- Post that lets an operator pan and tilt an underwater lamp and camera head by hand. Head 1.8 kg; 30 a year.
- Datum: top of the supporting plate, on the pan axis.
- Below it, a 25 mm bore runs from 8 to 74 mm down. A thumb screw clamps at 26 down; its knob stands 80 forward, its top 17 below the datum. An M10 screw and sleeve hold the post from underneath.
- The plate's opening reaches 21 from the axis. A 6 mm stop pin must hang 4 mm into it, 17.5 to the rear.
- The head's fork is 26.1 between its ears, 20 thick, with an M8 pivot bolt. With the head level, its ears end 10 below the pivot and the bridge between them starts 20 above it. It must stop at level and at 78° down.
- The camera sits 60 above the pivot, reaches 142 ahead of it and must clear the knob.
- A cable splitter hangs on the rear by an M5 screw.

Pan needs a round spindle and a flat shoulder, so the post is turned from 6061-T6 bar and then milled at the top. The spindle is 24.9 mm across and 74.3 mm long. The extra 0.3 mm lets the M10 screw be tightened on its sleeve without locking the pan. The 46 mm body covers the plate's opening.

The pivot is 114 mm up. With the head 78° down, the camera's tip then comes to about 13 mm below the datum, just above the knob.

The top is milled to a 26 mm tongue for the fork, with an 8.1 mm pivot hole. Around the pivot the tongue is cut to a 15 mm radius. What is left makes both stops: a sloping ledge in front, which the fork meets at 78°, and a horn behind, which it meets when level.

A 5.97 mm hole in the shoulder's underside, 12 mm deep, grips the stop pin. An M5 thread 82 mm up takes the splitter.

The model, in CadQuery:

```python
"""Mast post."""

import math
import cadquery as cq

SIDES = (-1, 1)  # left, right
PITCH = {3: 0.5, 4: 0.7, 5: 0.8, 6: 1, 8: 1.25, 10: 1.5, 12: 1.75}  # ISO coarse threads
PIN_FIT = 0.03  # a dowel's hole is this much under it
MAST_PLATE_THICK = 8
MAST_BLOCK_H = 66
POST_D, SPINDLE_D, TILT_H, TONGUE, TONGUE_R, HORN_H, STOP_PIN_R, STOP_PIN_D = 46, 25, 114, 26, 15, 24, 17.5, 6
TILT_DOWN = 78  # the yoke's lower stop, at which the camera still pans clear of the thumb screw
YOKE_THICK = 20
TILT_HOLE = 8.1
SPLITTER_H = 82


def sin(a):
    return math.sin(math.radians(a))


def cos(a):
    return math.cos(math.radians(a))


def tapped(d, depth):
    """A blind tapped hole from z = 0 down, with the drill's run-out under it."""
    core, drilled = (d - PITCH[d]) / 2, depth + 2 * PITCH[d]
    return (
        cq.Workplane("XZ")
        .polyline([(0, 0), (d / 2, 0), (d / 2, -depth), (core, -depth), (core, -drilled), (0, -drilled - 0.6 * core)])
        .close()
        .revolve(360, (0, 0, 0), (0, 1, 0))
    )


SPINDLE_L = MAST_PLATE_THICK + MAST_BLOCK_H + 0.3
TONGUE_FOOT, STOP_PIN_DEPTH = TILT_H - TONGUE_R, 12


def tilt_plane():
    return cq.Workplane("XZ", origin=(0, 0, TILT_H))


def tongue_relief():
    """What is cut from the tongue, seen along the tilt axis: it leaves a ledge in front and a horn behind, which stop the yoke."""
    half, far = YOKE_THICK / 2, POST_D
    ledge = [(x, -(half + x * cos(TILT_DOWN)) / sin(TILT_DOWN)) for x in (-far, 0)]
    return (
        tilt_plane()
        .polyline([*ledge, (half, 0), (half, far), (-far, far)])
        .close()
        .extrude(TONGUE, both=True)
        .cut(tilt_plane().circle(TONGUE_R).extrude(2 * TONGUE, both=True))
        .edges("|Y")
        .filter(lambda e: math.hypot(e.Center().x, e.Center().z - TILT_H) < far / 2)
        .fillet(4.5)
    )


def mast_post_blank():
    r, spindle, top = POST_D / 2, (SPINDLE_D - 0.1) / 2, TILT_H + HORN_H
    return (
        cq.Workplane("XY")
        .circle(r)
        .extrude(top)
        .union(cq.Workplane("XY").circle(spindle).extrude(-SPINDLE_L).faces("<Z").edges().chamfer(1))
    )


r = POST_D / 2
tongue_sides = (
    cq.Workplane("XY", origin=(0, 0, TONGUE_FOOT))
    .pushPoints([(0, side * (TONGUE / 2 + 10)) for side in SIDES])
    .box(2 * POST_D, 20, POST_D, centered=(True, True, False))
)
post = (
    mast_post_blank()
    .cut(tongue_sides)
    .cut(tongue_relief())
    .cut(tilt_plane().circle(TILT_HOLE / 2).extrude(POST_D, both=True))
    .cut(tapped(10, 22).rotate((0, 0, 0), (1, 0, 0), 180).translate((0, 0, -SPINDLE_L)))
    .cut(cq.Workplane("XY").center(STOP_PIN_R, 0).circle((STOP_PIN_D - PIN_FIT) / 2).extrude(STOP_PIN_DEPTH))
    .cut(tapped(5, 12).rotate((0, 0, 0), (0, 1, 0), 90).translate((r, 0, SPLITTER_H)))
)

result = post
```
